- Three of these hold a top plate above the main plate of a small quadcopter, with controller boards between.
- Datum: top face of the main plate.
- The boards' screws reach 17.5 mm above it and need at least 2 mm of air under the top plate.
- Both plates are 2.5 mm thick. M3 x 8 screws come through them into each end.
- A light bracket with a 6.5 mm bore slides over the front one.
- Loads are light: the top plate, the bracket and a hand's grip.
- 60 a year, for dry indoor use.

The length follows from the boards: 17.5 mm plus 3 mm of air is 20.5 mm. The bracket's bore sets the diameter at 6 mm, with 0.25 mm of play all round.

An M3 x 8 screw through a 2.5 mm plate enters by 5.5 mm, so each end is threaded 7 mm deep and the screw can't bottom. The 2.5 mm tapping hole runs right through. Both ends have a 0.3 mm chamfer.

6061-T6 is strong enough for such a light load and turns well. Each piece is a sawn length of bar, faced, drilled and tapped from both ends. It is anodised black with the threads plugged, so that they keep their size.

The model, in FreeCAD:

```python
"""Standoff."""

import FreeCAD as App
import Part
from FreeCAD import Vector

M3 = 3
LEAD_IN = 0.3
POST_D, POST_L, POST_THREAD, POST_BORE = 6, 20.5, 7, 2.5

post = Part.makeCylinder(POST_D / 2, POST_L)
post = post.makeChamfer(LEAD_IN, [e for e in post.Edges if isinstance(e.Curve, Part.Circle)])
post = post.cut(Part.makeCylinder(POST_BORE / 2, POST_L))
for z in (POST_THREAD, POST_L):
    post = post.cut(Part.makeCylinder(M3 / 2, POST_THREAD, Vector(0, 0, z - POST_THREAD)))

result = post.removeSplitter()
Part.show(result)
```
